A crawler's track is tightened by moving its rear idler astern. This part carries the idler's axle and is moved by a screw; two per machine, 400 a year.

Datum: the idler's axis, x astern, depth inward from the body wall's outer face. The wall has a recess 3 mm deep and 18.3 mm wide along the axis's height. It starts 52 mm ahead of the axis, where its corners have a 7 mm radius, and is open at the wall's rear end, 28 mm behind it. A narrower groove in its floor takes a low M5 bolt head, which clamps the 8 mm axle from inside. Travel is 6 mm forward and 5 mm astern.

The rear wall's outer face is flush with that rear end and covers depths from 6 mm inward; an M4 jack screw may push on it. The belt pulls forward with up to 150 N, 12.5 mm outside the wall. A side plate holds the axle's outer end. Nothing may open the sealed body.

The slide fills the recess: 3 mm stainless 304, 18 mm wide, laser cut with one bend. Stainless slides in damp dust without rusting fast.

Its tail bends inward round the wall's end. The tab's outer face is 40.5 mm behind the axis, so there is still room at the foremost position. An M4 thread in the tab, 7.5 mm below the slide's inner face, takes the jack screw, which pushes on the rear wall from outside.

Belt and jack screw pull 23 mm apart and try to tip the axle. The slide therefore runs 45 mm ahead of the axis, where it presses on the recess's floor with 150 × 23 / 45 = 77 N.

The axle stands in a milled seat, 8 mm across and 1.5 mm deep, with a 5.5 mm hole for the bolt. The front corners have a 7 mm radius.

CAD program (build123d, mm):

```python
"""Tension slide. The origin is the idler's axis on the recess's floor, 3 mm deep in the wall; x runs astern and z outward."""

from collections import namedtuple
from itertools import groupby
from build123d import *

DOWN = (0, 0, -1)
LEFT = (-1, 0, 0)
PITCH = {3: 0.5, 4: 0.7, 5: 0.8, 6: 1}
CLEARANCE = {3: 3.4, 4: 4.5, 5: 5.5}
lead_in = 0.3
axle_d = 8
axle_pilot = 1.5
slide_front = -45
slide_w = 18
slide_t = 3
slide_r = 7
slide_bend = 34.5
slide_bend_r = 3
slide_tab = 12
jack_at = 7.5


def on(point, way, ref=None):
    """A place at point whose z runs along way."""
    return Location(Plane(point, x_dir=ref, z_dir=way))


Drilling = namedtuple("Drilling", "at along d depth mouth tap tap_depth pitch ream", defaults=(0, 0, 0, 0, 0))


def plain(at, along, d, depth):
    return Drilling(at, along, d, depth)


def tapped(at, along, size, length, pitch=None, through=False):
    pitch = pitch or PITCH[size]
    return Drilling(at, along, size - pitch, length + (0 if through else 2 * pitch), size + 2 * lead_in, size, length, pitch)


def drill(holes, blind=False):
    """Cuts the holes from the part that is being built; blind ones end in the drill's point."""
    for _, alike in groupby(holes, key=lambda h: h[2:]):
        alike = list(alike)
        h = alike[0]
        r = (h.ream or h.tap or h.d) / 2
        wall = [(h.mouth / 2, 0), (r, h.mouth / 2 - r)] if h.mouth else [(r, 0)]
        wall += [(r, h.tap_depth), (h.d / 2, h.tap_depth), (h.d / 2, h.depth)] if 0 < h.tap_depth < h.depth else [(r, h.depth)]
        point = h.depth + (0.3 * h.d if blind else 0)
        outline = Wire.make_polygon([(x, 0, z) for x, z in [(0, -0.3), (wall[0][0], -0.3), *wall, (0, point)]])
        with Locations(*[on(each.at, each.along) for each in alike]):
            add(Solid.revolve(Face(outline), 360, Axis.Z), mode=Mode.SUBTRACT)


tab_out = slide_bend + slide_bend_r + slide_t
slide_holes = [plain((0, 0, slide_t), DOWN, CLEARANCE[5], slide_t)]
slide_tab_holes = [tapped((tab_out, 0, -jack_at), LEFT, 4, slide_t, through=True)]

tab_in, knee = tab_out - slide_t, (slide_bend, -slide_bend_r)
with BuildPart() as slide:
    with BuildSketch(Plane.XZ):
        with BuildLine():
            Polyline((slide_bend, 0), (slide_front, 0), (slide_front, slide_t), (slide_bend, slide_t))
            CenterArc(knee, slide_bend_r + slide_t, 0, 90)
            Polyline((tab_out, -slide_bend_r), (tab_out, -slide_tab), (tab_in, -slide_tab), (tab_in, -slide_bend_r))
            CenterArc(knee, slide_bend_r, 0, 90)
        make_face()
    extrude(amount=slide_w / 2, both=True)
    fillet(slide.edges().filter_by(Axis.Z).group_by(Axis.X)[0], slide_r)
    fillet(slide.edges().filter_by(Axis.X).group_by(Axis.Z)[0], slide_t)
    drill([plain((0, 0, slide_t), DOWN, axle_d, axle_pilot), *slide_holes, *slide_tab_holes])

result = slide.part
```
